A worn lifting frame has a vest that rides up and down on a short linear guide on the frame's back plate. This part surrounds the guide and ends its travel.

Datum: the guide's centre on the plate's face; x across, y up.

- Rail: 24 mm wide, 108 long. Carriage: 40 wide, 46 long, its body 3.4 to 14 mm above the plate.
- The carriage must stop at 32 mm either way. Allow a 300 N push on a stop.
- A plate 64 × 30 mm rides on the carriage, 14 mm above the datum face. Nothing may touch it.
- Ribs 6 mm high stand on the plate from x = 66 mm outward, on both sides.
- The 3 mm plate has M3 threads at x ±33, y ±80.
- Dust, damp and the rubbing of clothes.
- 100 a year.

The stops settle the window. Half a carriage plus its travel is 23 + 32 = 55 mm, so the window is 110 mm long and its own ends do the stopping. At 48 mm wide it leaves the carriage 4 mm a side.

I mill it from 6061-T6, 10 mm thick, then tumble and paint it. Round the window its top is 1 mm lower, which leaves 5 mm under the riding plate, yet gives the carriage 5.6 mm of height to land on: 300 N / (40 × 5.6) = 1.3 MPa. The outside is 130 × 184 mm, which clears each rib by 1 mm and reaches 12 mm past the screws.

Two long pockets from the plate's side take out weight. They leave 3 mm walls and a 2.5 mm skin, thinned to 1.5 where a shallow step runs round the window. The end blocks stay solid, since the stops and screws are there. Countersunk M3 screws leave nothing for clothing to catch on.

CAD program (OpenSCAD, mm):

```openscad
// Slide housing.

$fn = 96;

SLIDE_TRAVEL = 32;
CARRIAGE_L = 46;
SLIDE_BOX = [130, 184, 10];
SLIDE_SCREWS = [for (x = [-33, 33], y = [-80, 80]) [x, y]];
eps = 0.01;

module rectangle(x0, x1, y0, y1, radius) {
    offset(r = radius) offset(delta = -radius)
        translate([x0, y0]) square([x1 - x0, y1 - y0]);
}

// Extrudes an outline between two levels.
module slab(z0, z1) {
    translate([0, 0, z0]) linear_extrude(z1 - z0) children();
}

// Holes whose mouths face up; sink is the diameter of a 90 degree countersink.
module holes(d, depth, points, z, sink) {
    sink_depth = (sink - d) / 2;
    for (p = points) translate([p[0], p[1], z]) {
        translate([0, 0, -depth - eps]) cylinder(d = d, h = depth + 2 * eps);
        translate([0, 0, -sink_depth])
            cylinder(r1 = d / 2, r2 = sink / 2 + eps, h = sink_depth + eps);
    }
}

w = SLIDE_BOX[0];
h = SLIDE_BOX[1];
t = SLIDE_BOX[2];
end = CARRIAGE_L / 2 + SLIDE_TRAVEL;  // the window's ends stop the carriage

difference() {
    slab(0, t) rectangle(-w / 2, w / 2, -h / 2, h / 2, 5);
    slab(-eps, t + eps) rectangle(-24, 24, -end, end, 3.5);
    slab(t - 1, t + eps) rectangle(-33, 33, -end - 6, end + 6, 7);
    for (side = [0, 1]) mirror([side, 0, 0])
        slab(-eps, t - 2.5) rectangle(27, 62, -73, 73, 7);
    holes(3.4, t, SLIDE_SCREWS, t, 6.8);
}
```
